- Earths a plug-in module to the floor or roof of its port, just inside the mouth.
- Datum: port's middle x 0, mouth edge y 0, inward positive, wall face z 0; mm.
- Wall: bare nickel silver, 0.25 thick. The middle port's roof has notches 2.7 wide, 1 deep, at x ±4.4; other openings within x ±8.9, but for the slits beside the tabs, begin at y 7.
- Wall tabs, 3.4 wide and 0.6 long, each between two slits 0.3 wide and 0.9 deep, centred on x ±9.5 (in an outer port only on the side toward the middle port), are bent away from the port after this part is fitted. A punch must reach them from inside.
- Springs on the port's side walls leave x ±8.9 free.
- Module: 18.35 wide, slides in along y. Its face lies anywhere from 0 to 0.35 off the wall, and 0.175 when centred.
- It must stay elastic through 100 insertions, from −55 to 105 °C.
- Six go into each product: 1,200,000 a year.

The module can press this spring flat against the wall, so the bow must survive full flattening. In 0.05 mm nickel silver bowed to 4.7 mm radius, the stress is 125,000 × 0.025 / 4.725 = 660 MPa, below the 750 MPa yield of spring temper. The crest stands 0.48 mm off the wall, more than the module's largest gap of 0.35 mm.

Six fingers, 2.55 mm wide with 0.35 mm slots, follow the module's face separately. They join in a flat land at the mouth, which is spot welded to the wall. The strip stays bare for that. The tips are free at y 5.5, so they slide inward as the bow flattens, and a module entering cannot catch them.

Both front corners are notched 0.75 mm deep, which leaves the wall's tabs open to the punch. A progressive die slots and bows the strip.

CAD program (CadQuery, mm):

```python
"""Wide spring."""

from math import atan2, cos, sin, tan
import cadquery as cq

SLIT = 0.3  # width of the slits beside the wall's tabs
PLAY = 0.15
PITCH = 19  # QSFP cage, SFF-8683: each port is 18.75 x 8.85 between its walls
DIVIDERS = (-PITCH / 2, PITCH / 2)
FLARE_L = 0.6
FLARE_WIDE = 3.4
LEAF_T, LEAF_BOW, LEAF_R = 0.05, 0.71, 4.7  # on this radius a finger springs back from lying flat
LEAF_ROOT, LEAF_CREST, LEAF_TIP = 1.4, 3.75, 5.5  # from the mouth
FINGER_PITCH = 2.9
FINGER_GAP = 0.35
LEAF_LAND = 0.65
RELIEF_L = FLARE_L + PLAY
RELIEF_R = 0.15

fingers = 6
tabs_x = DIVIDERS
tab_w = FLARE_WIDE

z = LEAF_T / 2
rise = atan2(LEAF_BOW, LEAF_CREST - LEAF_ROOT)
fall = atan2(LEAF_BOW, LEAF_TIP - LEAF_CREST)
root = (LEAF_R + LEAF_T / 2) * tan(rise / 2)  # from each corner to the ends of its bend
crest = (LEAF_R + LEAF_T / 2) * tan((rise + fall) / 2)

# middle of the sheet: y, z and slope at the ends of each straight
bow = [
    (0, z, 0),
    (LEAF_ROOT - root, z, 0),
    (LEAF_ROOT + root * cos(rise), z + root * sin(rise), rise),
    (LEAF_CREST - crest * cos(rise), LEAF_BOW + z - crest * sin(rise), rise),
    (LEAF_CREST + crest * cos(fall), LEAF_BOW + z - crest * sin(fall), -fall),
    (LEAF_TIP, z, -fall),
]
top = [(y - LEAF_T / 2 * sin(a), h + LEAF_T / 2 * cos(a)) for y, h, a in bow]
bottom = [(y + LEAF_T / 2 * sin(a), h - LEAF_T / 2 * cos(a)) for y, h, a in bow]

spring = (
    cq.Workplane("YZ")
    .moveTo(*top[0])
    .lineTo(*top[1])
    .tangentArcPoint(top[2], relative=False)
    .lineTo(*top[3])
    .tangentArcPoint(top[4], relative=False)
    .lineTo(*top[5])
    .lineTo(*bottom[5])
    .lineTo(*bottom[4])
    .tangentArcPoint(bottom[3], relative=False)
    .lineTo(*bottom[2])
    .tangentArcPoint(bottom[1], relative=False)
    .lineTo(*bottom[0])
    .close()
    .extrude((fingers * FINGER_PITCH - FINGER_GAP) / 2, both=True)
)

gaps = (
    cq.Workplane("XY")
    .center(0, LEAF_LAND + LEAF_TIP / 2)
    .rarray(FINGER_PITCH, 1, fingers - 1, 1)
    .rect(FINGER_GAP, LEAF_TIP)
    .extrude(1)
)
reliefs = (
    cq.Workplane("XY")
    .pushPoints([(x, 0) for x in tabs_x])
    .rect(tab_w + 2 * SLIT, 2 * RELIEF_L)
    .extrude(1)
    .edges("|Z")
    .fillet(RELIEF_R)
)

result = spring.cut(gaps).cut(reliefs)
```
